This plate closes the driven end of an underwater cutter head and carries a bolted outer plate that holds the auger's bearing and motor. From the auger's axis, forward and up: the 4 mm hood welded to it lies with its outside 152 mm behind and 152 mm above, with a 70 mm bevel between, and ends at (140, 120) and (-110, -121); the outer plate has M12 screws at (-123, -35), (-123, 70) and (116, 120), and locates a 100 mm bearing nose that passes through. The auger, 125 mm in radius with 45 mm shaft ends, must go in after welding, from the front and below at 45 degrees; loads are 3.7 kN and 380 N m, for 40 heads a year.

The auger is longer than the space between the hood's ends, so its shaft has to enter sideways. A 48 mm slot, open at the lower front edge, lets the 45 mm shaft end slide to its place.

The bore is 102 mm, 1 mm clear all round the nose. Only the outer plate then locates the bearing, and weld distortion here does not matter.

The 12 mm S235 plate is laser-cut and holds three M12 threads of full depth. Torque and push put less than 3 kN on a screw, which friction under its clamping force carries.

The outline stands 8 mm outside the hood behind and above, room for a fillet weld. In front, at the height of the axis, it stops 105 mm from it, 20 mm short of the auger, so the auger meets the bed first.

CAD program (OpenSCAD, mm):

```openscad
// Drive plate. x points forward and y up, from an origin 1180 behind and 145 below the auger's axis; z runs outward from the face that is welded to the hood.

$fn = 96;

eps = 0.01;

AUGER_AT = [1180, 145];
END_T = 12;
END_PLATE = [[1334, 265], [1294, 305], [1096, 305], [1020, 230], [1020, 76], [1062, 16], [1090, 16], [1225, 40], [1285, 100], [1285, 215]];
AUGER_SLOT = 48;
NOSE_D = 100;
MOTOR_PLATE_BOLTS = [[1057, 110], [1057, 215], [1296, 265]];

thread_d = 12;
play = 2;

// A polygon, its outer and inner corners rounded.
module outline(points, radius) {
    offset(r = -radius) offset(delta = radius)
        offset(r = radius) offset(delta = -radius)
            polygon(points);
}

module slot(length, d) {
    hull()
        for (x = [0, length])
            translate([x, 0]) circle(d = d);
}

module holes(d, places) {
    for (p = places)
        translate([p[0], p[1], -eps])
            cylinder(d = d, h = END_T + 2 * eps);
}

difference() {
    linear_extrude(END_T) outline(END_PLATE, 8);
    translate([AUGER_AT[0], AUGER_AT[1], -eps])
        rotate([0, 0, -45])
            linear_extrude(END_T + 2 * eps) slot(250, AUGER_SLOT);
    holes(NOSE_D + play, [AUGER_AT]);
    holes(thread_d, MOTOR_PLATE_BOLTS);
}
```
